Please design a folding propeller blade for a heavy drone. Two make a rotor of about 860 mm that turns clockwise seen from above, at 2500 rpm in hover and 3900 rpm at most. Per blade the lift is 34 N and 80 N.

Datum is the blade's bolt, 31 mm from the rotor's axis. The blade turns on a 9.9 mm steel bush between two 22 mm washers whose faces are 8 mm apart; a spring presses the upper one down and lets it rise 0.3 mm. It folds 107° either way; a stop block on the hub comes within 18.6 mm of the bolt. Pitch is about 12 inches.

Blades must match closely in shape and weight, or the camera picture shakes. They see rain, sun and -40 to 50 °C. We use 400 a year, and spares must be cheap.

Matching shape and low price at 400 a year point to moulding, in PA6-GF30 for stiffness. Blades are then paired by trimming the tip.

The tip lies 397 mm from the bolt. The chord is widest, 63 mm seen from above, at 108 mm, and the angle falls from 21° near the root to 7° at the tip. Both edges keep a 0.7 mm land for the mould's parting.

At 3900 rpm an 82 g blade with its centre about 180 mm from the axis pulls with 0.082 x 0.18 x 408² = 2.5 kN. The neck is 27 x 7.6 mm. Solid, it would sink and hold voids, so four flutes core it from below along the pull, leaving about 150 mm² and 16 MPa. Bending from lift adds far more. At 3900 rpm 80 N some 250 mm beyond the neck makes 20 N m, and on the fluted neck's section modulus of 140 mm³ that is about 140 MPa, over the 110 MPa or so at which damp PA6-GF30 breaks. The pull straightens the blade and takes much of this off, but what stays is still more than the 16 MPa. Before a mould is cut, the root must be worked out with lift and pull together, and the root needs an endurance run.

The eye has a 14.5 mm radius, 4 mm clear of the stop block, and a 10.1 mm bore. A groove cores it from above, round the back. Its underside slopes into the neck without a step, where lift stretches it. Beside the bore the grooved eye keeps about 130 mm², less than the neck: the pull makes 19 MPa there, and about three times that at the bore's edge, so the endurance run must watch the eye too.

CAD program (CadQuery, mm):

```python
"""Clockwise blade."""

import math
import cadquery as cq

EYE_R = 14.5
EYE_T = 8
BLADE_BUSH_D = 10
BLADE_ROWS = [(5, 12.5, -12.5, 0, 7.6, 0), (16, 13.5, -13.5, 0.5, 7.6, 0), (30, 14.5, -18, 13, 7.6, 0), (50, 16, -28, 21, 6.5, -1), (76, 20, -40, 21, 5, -2), (108, 24, -39, 17, 4.7, -2.5),
              (150, 21, -36, 13.5, 4.5, -3), (220, 17, -32, 10.5, 4.4, -3), (300, 12, -28, 8.5, 3.6, -3), (356, 5, -24, 7.5, 2.5, -2), (383, -2, -19, 7, 2, -1), (397, -9, -14, 7, 1.4, 0)]
GROOVE_R, GROOVE_ARC, GROOVE_W, GROOVE_DEPTH, GROOVE_FILLET = 9.8, 210, 2.4, 3, 0.8  # cores the eye from above, round the back of its bore and clear of the neck
EYE_FACE_R, EYE_BEVEL = 11, 1.4  # beyond its washer the eye's underside, which the lift stretches, slopes into the neck without a step
FLUTE_Y, FLUTE_W, FLUTE_SKIN, FLUTE_DRAFT, FLUTE_END = (-8.4, -2.8, 2.8, 8.4), 2, 3.8, 2, 76  # the thick root is cored from below, along its fibres
BLADE_LAND = 0.7  # at both edges, for the mould's parting


def sin(degrees):
    return math.sin(math.radians(degrees))


def cos(degrees):
    return math.cos(math.radians(degrees))


def tan(degrees):
    return math.tan(math.radians(degrees))


def blade_stations():
    """The rows, with further ones between them on curves that never overshoot."""
    rates = [[(v - u) / (b[0] - a[0]) for u, v in zip(a, b)] for a, b in zip(BLADE_ROWS, BLADE_ROWS[1:])]
    slopes = [rates[0], *([2 * p * q / (p + q) if p * q > 0 else 0 for p, q in zip(a, b)] for a, b in zip(rates, rates[1:])), rates[-1]]
    rows = []
    for a, b, p, q in zip(BLADE_ROWS, BLADE_ROWS[1:], slopes, slopes[1:]):
        rows += [a, [(u + v) / 2 + (b[0] - a[0]) * (m - n) / 8 for u, v, m, n in zip(a, b, p, q)]]
    return [*rows, BLADE_ROWS[-1]]


def blade_point(row, share, side, hand):
    """A point of a section: share of the chord from the leading edge; side 1 above, -1 below, 0 on the mean line."""
    span, lead, trail, angle, thickness, height = row
    y, within = lead + (trail - lead) * share, min(max(share, 0), 1)
    aerofoil = sin(90 * min(max((span - 12) / 48, 0), 1)) ** 2
    fullness = aerofoil * 2.3 * within**0.4 * (1 - within) + (1 - aerofoil) * math.sqrt(1 - (2 * within - 1) ** 4)
    camber = aerofoil * 0.14 * (lead - trail) * share * (1 - share)
    return cq.Vector(span, hand * y, height + y * tan(angle) + camber + side * (BLADE_LAND + (thickness - BLADE_LAND) * fullness) / 2)


def blade_section(row, hand):
    shares = [(1 - cos(15 * k)) / 2 for k in range(13)]
    above, below = ([blade_point(row, share, side, hand) for share in shares] for side in (1, -1))
    steps = [0.6 * share + 0.4 * k / 12 for k, share in enumerate(shares)]
    return cq.Wire.assembleEdges([
        cq.Edge.makeSpline(above, parameters=steps),
        cq.Edge.makeLine(above[-1], below[-1]),
        cq.Edge.makeSpline(below, parameters=steps),
        cq.Edge.makeLine(below[0], above[0]),
    ])


def blade_flute(y, hand):
    """Begins in the eye, keeps under the blade's back and runs out on its face."""
    start, low = math.sqrt(GROOVE_R**2 - y**2), -2 * EYE_T
    floor = [(row[0], blade_point(row, (y - row[1]) / (row[2] - row[1]), 1, hand).z - FLUTE_SKIN) for row in blade_stations() if EYE_R < row[0] <= FLUTE_END]
    side = (
        cq.Workplane("XZ", origin=(0, FLUTE_W, 0))
        .polyline([(start - 2, low), (start, floor[0][1]), *floor, (FLUTE_END + 60, low)])
        .close()
        .extrude(2 * FLUTE_W)
        .edges(cq.selectors.NearestToPointSelector((start, 0, floor[0][1])))
        .fillet(1)
    )
    half = [(FLUTE_W / 2 - z * tan(FLUTE_DRAFT), z) for z in (low - 1, EYE_T)]
    section = (
        cq.Workplane("YZ")
        .polyline([*half, *((-x, z) for x, z in half[::-1])])
        .close()
        .extrude(2 * FLUTE_END)
    )
    return side.intersect(section).translate((0, hand * y, 0))


def eye():
    return (
        cq.Workplane("XZ")
        .polyline([
            (0, -EYE_T / 2),
            (EYE_FACE_R, -EYE_T / 2),
            (EYE_R - 0.15, EYE_BEVEL - EYE_T / 2),
            (EYE_R, -0.45),
            (EYE_R, 0.45),
            (EYE_R - 0.15, EYE_T / 2),
            (0, EYE_T / 2),
        ])
        .close()
        .revolve(360, (0, 0, 0), (0, 1, 0))
        .edges(cq.selectors.RadiusNthSelector(-2))
        .fillet(0.8)
        .rotate((0, 0, 0), (0, 0, 1), 180)
    )


def eye_groove():
    first, last = 180 - GROOVE_ARC / 2, 180 + GROOVE_ARC / 2
    inner, outer = GROOVE_R - GROOVE_W / 2, GROOVE_R + GROOVE_W / 2
    return (
        cq.Workplane("XY", origin=(0, 0, EYE_T / 2))
        .moveTo(outer * cos(first), outer * sin(first))
        .threePointArc((-outer, 0), (outer * cos(last), outer * sin(last)))
        .tangentArcPoint((inner * cos(last), inner * sin(last)), relative=False)
        .threePointArc((-inner, 0), (inner * cos(first), inner * sin(first)))
        .tangentArcPoint((outer * cos(first), outer * sin(first)), relative=False)
        .close()
        .extrude(-GROOVE_DEPTH, taper=FLUTE_DRAFT)
        .faces("<Z")
        .edges()
        .fillet(GROOVE_FILLET)
    )


def solid_blade(hand):
    blade = cq.Solid.makeLoft([blade_section(row, hand) for row in blade_stations()])
    bore = cq.Workplane("XY", origin=(0, 0, -EYE_T)).circle((BLADE_BUSH_D + 0.1) / 2).extrude(2 * EYE_T)
    return cq.Workplane(obj=blade).union(eye()).cut(bore).cut(eye_groove())


hand = -1

result = solid_blade(hand)
for y in FLUTE_Y:
    result = result.cut(blade_flute(y, hand))
```
